- Hangs from a locker's ceiling and holds the screw that stops the door's swing, through a slotted stay.
- Ceiling: 1.5 mm aluminium sheet with an M4 stud that stands 6.5 mm out of it.
- Stay: 2 mm thick, its upper face 15 mm below the ceiling. The door can be set 1.5 mm up or down, and the stay moves with it.
- Stop screw from below: 5.5 mm shoulder, 5 mm long, with 6 mm of M4 thread.
- Load: 50 N on the open door's edge becomes about 210 N sideways at the stay.
- Parcels slide past underneath.
- 1,200 a year.

The length follows from the stay: 15 mm less 1.5 mm for the door's setting leaves 13.5 mm. One M4 thread right through takes the stud from above and the stop screw from below. They use 6.5 and 6 mm, so they stay 1 mm apart and each can be tightened.

The thin ceiling is the weak point. The 210 N act about 16 mm below it and give 3.4 N m, which tries to lever the stud out. I make the post 24 mm wide, so its foot bears about 11.5 mm from the axis and the stud is pulled with only 290 N. A post 8 mm wide would pull with well over 800 N.

Turned 6061 gives square ends and weighs about 16 g. The edges are chamfered and the post is anodised, since parcels and hands brush past it.

CAD program (build123d, mm):

```python
"""Stay post."""

from build123d import *

PITCH = {3: 0.5, 4: 0.7, 5: 0.8, 6: 1, 8: 1.25, 10: 1.5}  # ISO 261 coarse
LEAD_IN = 0.5
STAY_T = 2
STAY_DROP = 17
STAY_POST_D = 24
STAY_FLOAT = 1.5
ADD = Mode.ADD
CUT = Mode.SUBTRACT


def outline(corners):
    """A polygon; a third number rounds that corner."""
    area = sum(a[0] * b[1] - a[1] * b[0] for a, b in zip(corners, [*corners[1:], corners[0]]))
    with BuildSketch() as sketch:
        Polygon(*[c[:2] for c in corners[::1 if area > 0 else -1]], align=None)
        for x, y, radius in (c for c in corners if len(c) > 2):
            fillet(sketch.vertices().sort_by_distance((x, y, 0))[0], radius)
    return sketch.sketch


def turned(profile, mode=ADD):
    """Revolves (radius, z) corners about z."""
    revolve(Plane.XZ * outline(profile), Axis.Z, mode=mode)


def blind_threads(size, centres, plane, depth):
    """Tapped holes that go in against the plane's normal; the drill runs three pitches deeper."""
    core, drilled = (size - PITCH[size]) / 2, depth + 3 * PITCH[size]
    section = outline([(0, 0), (0, -drilled - 0.6 * core), (core, -drilled), (core, -depth), (size / 2, -depth), (size / 2, 0)])
    for centre in centres:
        place = plane.location * Pos(*centre)
        revolve(place * (Plane.XZ * section), Axis(place.position, plane.z_dir), mode=CUT)


def bar(d, length, edge=LEAD_IN):
    return [(d / 2 - edge, 0), (d / 2, edge), (d / 2, length - edge), (d / 2 - edge, length)]


STAY_POST_L = STAY_DROP - STAY_T - STAY_FLOAT
STAY_POST = bar(STAY_POST_D, STAY_POST_L)
profile = STAY_POST
bore = 4
taps = ()

(_, z0), (_, z1) = profile[0], profile[-1]
with BuildPart() as part:
    turned([(bore / 2, z0), *profile, (bore / 2, z1)])
    for size, end, depth in taps:
        blind_threads(size, [(0, 0)], Plane((0, 0, z1 if end > 0 else z0), z_dir=(0, 0, end)), depth)

result = part.part
```
